- Job: rainproof lid over a drone's flight electronics, in sun and rain from -20 to 40 °C.
- Datum: x right and y forward from the aircraft's middle, z up from the ground.
- It closes on a nylon rim at z = 429, about 155 mm wide, from y = -136 to 161. A 3 mm wide foam strip on the rim must be squeezed to 1.2 mm.
- Fourteen M2.5 inserts, tops at z = 434: (±13, -127.5), (±68, -108.5), (±68, -42), (±68, 7), (±68, 58), (±66, 121), (±41, 147.5).
- The tallest unit beneath reaches z = 448.1. Two satellite aerials need a radio-clear view upward.
- Lamps at (±39, -75) must be visible from outside through 4.4 x 22 mm light pipes.
- An accessory mount sits on top, with four M3 screws on a 23 mm square centred on y = 23.5.
- All holes lie inside the foam's ring, so each has its own seal: the cover screws are self-sealing M2.5 x 6 with an O-ring under the head, the mount and its screws are bedded in sealant, and the light pipes are glued in.
- 400 a year.

Satellite signals rule out metal, and sunlight favours ASA, so this is an ASA moulding with 2 mm walls. Its roof peaks at z = 452, which leaves 1.9 mm over the tallest unit.

The screws must not set the squeeze of the foam. Each sits in a well whose 1.8 mm floor lands on the insert's boss at z = 434. The skirt then ends at 430.2, exactly 1.2 mm above the rim.

ASA and the nylon below shrink differently. A 0.2% difference over the 275 mm between end screws is 0.55 mm, more than the 0.4 mm of play in a 2.9 mm hole. So the holes are drilled in a jig.

The roof falls toward the nose and the shoulders slope at 22°. Scoops in the shoulders open upward, so the mould needs no slides. The light pipes come out in the walls of the rear pair. The skirt has 3° of draft.

The part in build123d (millimetres):

```python
"""Top cover."""

import functools
import math
from build123d import *

CORNERS = [(1, 1), (-1, 1), (-1, -1), (1, -1)]  # front right, front left, rear left, rear right
SIDES = (1, -1)
DRAFT = 1.0
ROOT_COVE_R = 0.6
DECK_REAR = -136
FUSELAGE_PLAN = [(77.6, DECK_REAR, 20), (74.9, 126, 14), (39, 161, 14)]  # right half, at the rim
COVER_SCREWS = [(13, -127.5), (68, -108.5), (68, -42), (68, 7), (68, 58), (66, 121), (41, 147.5)]
COVER_BOSS_Z = 434
COVER_HOLE = 2.9
COVER_Z, COVER_TOP, COVER_WALL, COVER_DRAFT = 430.2, 452, 2, 3
WELL_D, WELL_BORE, WELL_FLOOR = 8.4, 5.2, 1.8
CLOSE_WELLS = [COVER_SCREWS[k][1] for k in (0, 4)]  # y of those that stand within 1.5 of the skirt
CREST_Y, NOSE_FALL, CREST_R, CREASE_R, EAVE_R = 46, 3.7, 200, 16, 4  # the roof falls toward the nose
ROOF_PLAN, SHOULDER_FALL = [(45, -180), (45, 44, 44), (57, 63, 15), (47, 106, 15), (28, 124, 15)], 22  # right half, where the shoulders begin
SCOOPS = [(446.2, 41, (-21, -25.5), (-41, -49.5)), (444.8, 43, (-59, -64), (-92, -107))]  # floor z, inner x, front and rear edge from there to SCOOP_OUT
SCOOP_OUT, SCOOP_LEAN = 70, (45, 60, 10)  # inner, front and rear wall, from upright
LENS_X = 39
LENS_Y = -75
LENS_W = 4.4
LENS_L = 22
MOUNT_Y = 23.5
MOUNT_PITCH = 23
GLUE = 0.2


def tan(degrees):
    return math.tan(math.radians(degrees))


def polar(radius, degrees):
    return radius * math.cos(math.radians(degrees)), radius * math.sin(math.radians(degrees))


def both(half):
    """A whole outline from its right half."""
    return [*half, *[(-x, *rest) for x, *rest in half[::-1]]]


def drawn_in(corners, inset):
    """Corners (x, y) or (x, y, radius) of an outline, moved in by inset, anticlockwise."""
    if sum(a[0] * b[1] - a[1] * b[0] for a, b in zip(corners, [*corners[1:], corners[0]])) < 0:
        corners = corners[::-1]
    moved = []
    for k, corner in enumerate(corners):
        before, here, after = (Vector(*c[:2]) for c in (corners[k - 1], corner, corners[(k + 1) % len(corners)]))
        a, b = (here - before).normalized(), (after - here).normalized()
        point = here + (a + b).rotate(Axis.Z, 90) * (inset / (1 + a.dot(b)))
        moved.append((point.X, point.Y, max(corner[2] - math.copysign(1, a.cross(b).Z) * inset, 0.3) if corner[2:] and corner[2] else 0))
    return moved


def outline(corners, inset=0.0):
    """A face through corners, each rounded by its radius."""
    corners = drawn_in(corners, inset)
    with BuildSketch() as sketch:
        Polygon(*[corner[:2] for corner in corners], align=None)
        for x, y, radius in corners:
            if radius:
                fillet(sketch.vertices().sort_by_distance((x, y, 0))[0], radius)
    return sketch.face()


def drafted(corners, level, z0, z1, draft, inset=0.0, plane=Plane.XY):
    """A prism from z0 to z1 that has the outline at level and narrows upward by draft."""
    with BuildPart() as prism:
        loft([plane.offset(z) * outline(corners, inset + (z - level) * tan(draft)) for z in (z0, z1)], ruled=True)
    return prism.part


def post(x, y, d, tip, root, draft=DRAFT, plane=Plane.XY):
    """A drafted boss or core pin that is d across at its tip."""
    way = plane.z_dir * math.copysign(1, root - tip)
    return Solid.make_cone(d / 2, d / 2 + abs(root - tip) * tan(draft), abs(root - tip), Plane(plane.from_local_coords((x, y, tip)), z_dir=way))


def corners_of(body, inside=False):
    """The sharp outside edges of a body, or its sharp inside corners."""
    sides, sharp = {}, []
    for face in body.faces():
        for edge in face.edges():
            sides.setdefault(edge, []).append((face.normal_at(edge @ 0.5), edge.tangent_at(0.5)))
    for edge, ((normal, way), *others) in sides.items():
        if others and normal.cross(others[0][0]).dot(way) * (-1 if inside else 1) > 0.3:
            sharp.append(edge)
    return ShapeList(sharp)


COVER_HOLES = [(side * x, y) for x, y in COVER_SCREWS for side in SIDES]
MOUNT_HOLES = [(x * MOUNT_PITCH / 2, y * MOUNT_PITCH / 2) for x, y in CORNERS]


def facet(points, side=1):
    """The plane through three points, looking up."""
    a, b, c = (Vector(side * x, y, z) for x, y, z in points)
    normal = (b - a).cross(c - a).normalized()
    return Plane(a, z_dir=normal * math.copysign(1, normal.Z))


def above(planes, depth, side):
    """The room over all of the planes, each sunk by depth, on one side of the cover."""
    with BuildPart() as room:
        with Locations((side * 55, 0, COVER_TOP - 5)):
            Box(70, 320, 30)
        for plane in planes:
            split(bisect_by=plane.offset(-depth), keep=Keep.TOP)
    return room.part


def scoop_planes(floor, inner, front, rear, side):
    def wall(a, b, lean, away):
        run = Vector(b[0] - a[0], b[1] - a[1]).normalized().rotate(Axis.Z, away) * tan(lean)
        return facet([(*a, floor), (*b, floor), (a[0] + run.X, a[1] + run.Y, floor + 1)], side)

    return [Plane.XY.offset(floor), wall((inner, rear[0]), (inner, front[0]), SCOOP_LEAN[0], 90),
            wall((inner, front[0]), (SCOOP_OUT, front[1]), SCOOP_LEAN[1], 90), wall((inner, rear[0]), (SCOOP_OUT, rear[1]), SCOOP_LEAN[2], -90)]


@functools.cache
def cover_body(depth=0.0):
    """The cover's outer shape, or the room that lies depth under it."""
    side_view = [(-170, COVER_Z - 20), (190, COVER_Z - 20), (190, COVER_TOP - (190 - CREST_Y) * tan(NOSE_FALL)), (CREST_Y, COVER_TOP, CREST_R), (-170, COVER_TOP)]
    with BuildPart() as body:
        add(drafted(both(ROOF_PLAN), COVER_TOP, COVER_TOP - 17, COVER_TOP + 1, 90 - SHOULDER_FALL, depth / polar(1, SHOULDER_FALL)[1]))
        extrude(body.faces().sort_by(Axis.Z)[0], 10)
        extrude(Plane.YZ * outline(side_view, depth), 120, both=True, mode=Mode.INTERSECT)
        roof = [face for face in body.faces() if face.normal_at().Z > 0.99]
        fillet([e for face in roof for e in face.edges() if abs(e.center().X) > 1 or e.center().Y > 100], CREASE_R - depth)
        add(drafted(both(FUSELAGE_PLAN), COVER_Z, COVER_Z - bool(depth), COVER_TOP + 1, COVER_DRAFT, depth), mode=Mode.INTERSECT)
        skirt = [face for face in body.faces() if 0 < face.normal_at().Z < 0.1]
        fillet([e for face in skirt for e in face.edges() if e.bounding_box().min.Z > COVER_Z + 1], EAVE_R - depth)
        for side in SIDES:
            for scoop in SCOOPS:
                add(above(scoop_planes(*scoop, side), depth, side), mode=Mode.SUBTRACT)
    return body.part


@functools.cache
def cover_room():
    """The room under the cover, round its scoops and screw wells. The wells that stand close to the skirt have no cove: it would fill the gap, and the skin would sink there"""
    coved = [(side * x, y) for x, y in COVER_SCREWS if y not in CLOSE_WELLS for side in SIDES]
    with BuildPart() as room:
        add(cover_body(COVER_WALL))
        fillet([edge for edge in corners_of(room.part) if edge.center().Z > COVER_Z], COVER_WALL / 2)
        add([post(x, y, WELL_D, COVER_BOSS_Z, COVER_TOP) for x, y in COVER_HOLES], mode=Mode.SUBTRACT)
        fillet([edge for edge in corners_of(room.part) if edge.center().Z > COVER_Z and any(math.dist(tuple(edge.center())[:2], spot) < WELL_D / 2 + 1 for spot in coved)], ROOT_COVE_R)
    return room.part


drilled_holes = True

with BuildPart() as cover:
    add(cover_body())
    add(cover_room(), mode=Mode.SUBTRACT)
    add([post(x, y, WELL_BORE, COVER_BOSS_Z + WELL_FLOOR, COVER_TOP + 1) for x, y in COVER_HOLES], mode=Mode.SUBTRACT)
    with BuildSketch(Plane.XY.offset(COVER_Z)):
        if drilled_holes:
            with Locations(*COVER_HOLES):
                Circle(COVER_HOLE / 2)
        with Locations(*[(x, MOUNT_Y + y) for x, y in MOUNT_HOLES]):
            Circle(1.7)
        with Locations(*[(side * LENS_X, LENS_Y) for side in SIDES]):
            Rectangle(LENS_W + GLUE, LENS_L + 2 * GLUE)
    extrude(amount=COVER_TOP - COVER_Z, mode=Mode.SUBTRACT)

result = cover.part
```
